An upright pin has to be held out over flat work, far ahead of the slide that carries it, and this part bridges the gap. It rests on a slide plate 94 mm long. From the plate's rear edge, M5 threads lie at 17 and 72 mm, and 4 mm dowels standing 4 mm high at 6 and 88 mm, 7 mm to the left of the screws. The pin's holder lies against the left side and must be able to move lengthwise; it has a tongue 6.12 mm wide and 1.8 mm high, and M5 slot nuts of size 6. The pin stands 446 mm ahead of the datum, 40 mm left of the screws and 34.5 mm left of this part's middle. A plastic cap closes the front end; its two pegs, 3.8 mm thick and 4 mm long, sit at mid-height, 0.5 and 10.5 mm right of this part's middle. Ten newtons upward at the pin may bend the part 0.3 mm. It comes off for storage and must bring the pin back within 0.25 mm. Five a year.

Stiffness comes first: under an upward load, 374 mm is free between the front screw and the pin. A 6061-T6 bar 29 mm wide and 16 mm high, less its slot, has a second moment of about 9,150 mm4 and bends 10 x 374³ / (3 x 69,000 x 9,150) = 0.28 mm. As the pin stands 34.5 mm to the left, the load also twists the bar, whose torsion constant is about 13,900 mm4, and lifts the pin another 10 x 34.5² x 374 / (26,000 x 13,900) = 0.01 mm. That makes 0.29 mm, just inside the 0.3 mm. The bar is 460 mm long, so the pin stands 14 mm inside its end.

A T-slot is milled along the whole left side, 6.2 mm at the mouth and 11 mm inside, so the holder can be clamped anywhere ahead of the slide plate. It leaves 2.5 mm of metal above and below.

Two holes reamed to 4.03 mm, 82 mm apart, fit over the dowels and let the pin stray 0.03 / 82 x 399 = 0.15 mm to either side. Two fittings can thus differ by 0.29 mm, so the arm must be pushed to the same side each time to keep within 0.25 mm. The dowel holes stop short of the top, which stays closed there. The M5 heads sit in 3 mm counterbores. Two small holes in the front end locate a cap, and the bar is anodised.

The model, in build123d:

```python
"""Arm. The origin is in the middle of the front end, 460 mm ahead of the slide plate's rear edge; x runs to the rear, y to the left and z up."""

from build123d import *

RAIL_X = 21
SLIDE_Y = 219
PLATE_L = 94
PLATE_RIGHT = 37
DOWEL_D = 4
DOWEL_PLAY = 0.03
DOWEL_X, DOWEL_PITCH = 21, 82  # two dowels in the slide plate locate the arm
DOWEL_HOLES = [(DOWEL_X, s * DOWEL_PITCH / 2) for s in (-1, 1)]
ARM_W = 29
ARM_H = 16
ARM_R = 1
ARM_L = 460
ARM_SLOT_W, ARM_SLOT_LIP, ARM_SLOT_DEEP, ARM_SLOT_ROOM = 6.2, 3, 9.2, 11  # T-slot for slot nuts of size 6
ARM_LINE_IN = 9  # the screws' line, from the smooth right side
ARM_PEG_D = 4
ARM_PEG_PITCH = 10
ARM_PEG_HOLE = 5
ARM_SCREWS, ARM_SINK_D, ARM_SINK = (-25, 30), 10, 3  # from the plate's middle; their counterbores
ARM_DOWEL_REAM, ARM_DOWEL_DRILL, REAM_STOCK = 5.5, 7, 0.2
ARM_LINE = ARM_LINE_IN - ARM_W / 2
ARM_PEGS = [ARM_LINE + s * ARM_PEG_PITCH / 2 for s in (-1, 1)]
ARM_X = RAIL_X + PLATE_RIGHT - ARM_W / 2
TIP_Y = SLIDE_Y + PLATE_L / 2 - ARM_L
ARM_SEAT = [(PLATE_RIGHT - ARM_LINE_IN, y) for y in ARM_SCREWS]
ARM_HOLES, ARM_DOWELS = ([(SLIDE_Y + y - TIP_Y, ARM_X - RAIL_X - x) for x, y in seat] for seat in (ARM_SEAT, DOWEL_HOLES))
LEAD_IN = 0.3
CLEAR = {4: 4.5, 5: 5.5, 6: 6.6, 8: 8.4}
ON = (Align.CENTER, Align.CENTER, Align.MIN)
UNDER = (Align.CENTER, Align.CENTER, Align.MAX)
UP = (0, 0, 1)
DOWN = (0, 0, -1)
LEFT = (-1, 0, 0)


def facing(at, z=UP, x=None):
    """A place whose z axis, and x axis if given, point the stated ways."""
    return Location(Plane(at, x_dir=x, z_dir=z))


def both_sides(half):
    """A symmetric outline from its right half."""
    return half + [(-x, y) for x, y in reversed(half)]


def arm_bar(length, capped_end):
    with BuildPart() as bar:
        with BuildSketch(Plane.YZ):
            RectangleRounded(ARM_W, ARM_H, ARM_R)
        extrude(amount=length)
        with Locations([Pos(Y=y) * capped_end * Pos(Z=-ARM_PEG_HOLE) for y in ARM_PEGS]):
            Cylinder(ARM_PEG_D / 2, ARM_PEG_HOLE, align=ON, mode=Mode.SUBTRACT)
            Cone(0, ARM_PEG_D / 2, 0.3 * ARM_PEG_D, align=UNDER, mode=Mode.SUBTRACT)  # the drill's point
    return bar.part


bar, face, mouth, room = arm_bar(ARM_L, facing((0, 0, 0), LEFT)), ARM_W / 2, ARM_SLOT_W / 2, ARM_SLOT_ROOM / 2
floor, lip = face - ARM_SLOT_DEEP, face - ARM_SLOT_LIP
slot = [(room, floor), (room, lip), (mouth, lip), (mouth, face - LEAD_IN), (mouth + LEAD_IN, face)]
with BuildPart() as arm:
    add(bar)
    with BuildSketch(Plane.YZ):
        Polygon(*both_sides(slot), rotation=-90, align=None)
    extrude(amount=ARM_L, mode=Mode.SUBTRACT)
    with Locations([(x, y, ARM_H / 2) for x, y in ARM_HOLES]):
        CounterBoreHole(CLEAR[5] / 2, ARM_SINK_D / 2, ARM_SINK)
    with Locations([facing((x, y, -ARM_H / 2), DOWN) for x, y in ARM_DOWELS]):
        CounterSinkHole((DOWEL_D + DOWEL_PLAY) / 2, DOWEL_D / 2 + LEAD_IN, ARM_DOWEL_REAM, 90)  # reamed
        Hole((DOWEL_D - REAM_STOCK) / 2, ARM_DOWEL_DRILL)

result = arm.part
```
